- Top member between two 30 mm posts, 325 mm apart, at the front and rear of a wheeled case. One design should serve both places.
- Datum: the middle of the span, at the frame's top face.
- Plates on top are held by M5 screws at 0 and ±127.5 mm along. They must pull down flat.
- Below, a 3 mm panel has a tongue 218 mm wide that rises 5.4 mm past a level 20 mm down. The panel's outer face lies 2.2 mm inside the case's outer face.
- At the rear, an upright inside the case bolts to the rail with one M5 screw, 40.5 mm to one side of the middle and 9 mm down. The screw is put in from outside.
- Load: a visitor's 300 N on the worktop.
- Four a year.

A length of 30 x 20 x 2 mm box tube, sawn to 325 mm, matches the posts' width and needs no tooling. With 300 N at mid-span the moment is 24 N m. After the slot and nut hole the section modulus is about 890 mm³, which gives 27 MPa, low for 6063-T6.

A 2 mm wall is too thin for M5 threads, so the top has three countersunk holes for flush rivet nuts. The plates can then lie flat.

A milled slot, 3.4 mm wide and 225 mm long, takes the panel's tongue. It stops 50 mm from each end, which leaves the wall whole beneath the end nuts.

For the upright, a 10 mm hole in the outer wall lets the screw head through to clamp the inner wall, so the tube isn't crushed. The same rail, turned round, fits front and rear, and one such pair of holes would do for both. A second pair, on the other side of the middle, stays empty; with it the rail can't be drilled at the wrong end.

CAD program (CadQuery, mm):

```python
"""Wide rail. It lies along z; y points down from the frame's top face, and x out of the case."""

import cadquery as cq

CASE_X, CASE_Y, CASE_LOW, CASE_HIGH, SEAM_X = 330, 360, 50, 758, -55
PROFILE = 30
PROFILE_WALL = 2
SILL_H, RAIL_H = 40, 20
SLOT_W = 3.4
SLOT_END = 50
RIVET_NUT, KEY_HOLE = (7, 9, 12), 10  # an M5 blind rivet nut's hole, head and length; the hole that passes an M5 cap head
RAIL_SCREW = 35
SPANS = {"side": 2 * (CASE_Y - PROFILE), "narrow": CASE_X + SEAM_X - 2 * PROFILE, "wide": CASE_X - SEAM_X - 2 * PROFILE}
WIDE_X, NARROW_X = (CASE_X + SEAM_X) / 2, (SEAM_X - CASE_X) / 2
GEAR_X = 70
GEAR_T = 12
BEARER_X = GEAR_X + GEAR_T + PROFILE / 2
BEARER_SCREWS = (CASE_LOW + SILL_H - 14, CASE_HIGH - 9)
CLEAR = {2: 2.4, 2.5: 2.9, 3: 3.4, 4: 4.5, 5: 5.5, 6: 6.6, 8: 9}

SLOT_OUT = PROFILE / 2 - PROFILE_WALL - SLOT_W / 2


def rail_nuts(height, span):
    """Under the plates' screws: one near each end, and in this rail one in the middle."""
    return [(0, k * (SPANS[span] / 2 - RAIL_SCREW)) for k in ((-1, 0, 1) if height == RAIL_H and span != "side" else (-1, 1))]


BEARER_ALONG = {"narrow": -BEARER_X - NARROW_X, "wide": BEARER_X - WIDE_X}
height = RAIL_H
span = "wide"

h, wall, length = PROFILE / 2, PROFILE_WALL, SPANS[span]
level = CASE_HIGH - BEARER_SCREWS[1]
bearers = [(level, k * BEARER_ALONG[span]) for k in (-1, 1)]

top = cq.Workplane("XZ")
bottom = cq.Workplane("XZ", origin=(0, height, 0))
inner_side = cq.Workplane("YZ", origin=(wall - h, 0, 0))
outer_side = cq.Workplane("YZ", origin=(h, 0, 0))

result = (
    cq.Workplane("XY")
    .center(0, height / 2)
    .rect(PROFILE, height)
    .rect(PROFILE - 2 * wall, height - 2 * wall)
    .extrude(length / 2, both=True)
    .copyWorkplane(bottom)
    .pushPoints([(SLOT_OUT, 0)])
    .slot2D(length - 2 * SLOT_END, SLOT_W, 90)
    .cutBlind(wall)
    # For countersunk blind rivet nuts.
    .copyWorkplane(top)
    .pushPoints(rail_nuts(height, span))
    .cskHole(RIVET_NUT[0], RIVET_NUT[1], 90, depth=wall)
    .copyWorkplane(inner_side)
    .pushPoints(bearers)
    .hole(CLEAR[5], wall)
    .copyWorkplane(outer_side)
    .pushPoints(bearers)
    .hole(KEY_HOLE, wall)
)
```
